- Four of these carry the sheet steel tray of a cart's electronics stand clear of the frame, so 80 are needed a year.
- Datum: the axis of an M5 screw that goes down through the tray into the frame.
- Below: the flat head of a threaded insert in the frame, 10 mm across.
- Above: the underside of the tray, 2 mm sheet with a 6.5 mm hole for the screw, 15 mm over that head.
- The tray's turned-down edge runs 10 mm from the axis.
- Load: the screw's tension, about 5 kN, far more than the stand's weight.
- The tray is lifted off and put back with its screws out, and no spacer may get lost.
- Damp air and spray mist.

Without something solid under each screw, 5 kN would pull the 2 mm tray down into the 15 mm gap. A short tube round the screw takes that force straight to the frame.

I saw it from S235 tube, 12 mm outside and 7 mm inside, to 15 mm. The screw has 1 mm of room all round in it, more than the 0.75 mm in the tray's own hole, so it's that 0.75 mm which allows for a tray that has pulled a little in welding. The tube's own section is 75 mm², or 67 MPa. The tightest place is the insert's head: only the ring from 7 to 10 mm bears there, 40 mm², which makes 125 MPa and is still safe for mild steel.

Outside, 4 mm remain to the tray's edge. The spacer is welded under the tray, so it can't get lost, and mild steel suits that. It is powder coated together with the stand.

CAD program (build123d, mm):

```python
"""Tray spacer."""

from build123d import *

SHEET = 2
RIVET_HEAD = 1
FRAME_Z = 290
TUBE = 30
FRAME_TOP = FRAME_Z + TUBE
TRAY_Z = 338
TRAY_SPACER = (12, 7, TRAY_Z - SHEET - FRAME_TOP - RIVET_HEAD)  # outside, bore and length
UP = (Align.CENTER, Align.CENTER, Align.MIN)
CUT = Mode.SUBTRACT


def rounds(d, z0, z1, spots=((0, 0),), plane=Plane.XY, mode=Mode.ADD):
    with Locations(*[plane.location * Pos(x, y, min(z0, z1)) for x, y in spots]):
        Cylinder(d / 2, abs(z1 - z0), align=UP, mode=mode)


def holes(d, spots=((0, 0),), plane=Plane.XY, z0=-1, z1=20):
    rounds(d, z0, z1, spots, plane, CUT)


def sleeve(d, bore, length):
    with BuildPart() as tube:
        Cylinder(d / 2, length, align=UP)
        holes(bore, z1=length)
    return tube.part


result = sleeve(*TRAY_SPACER)
```
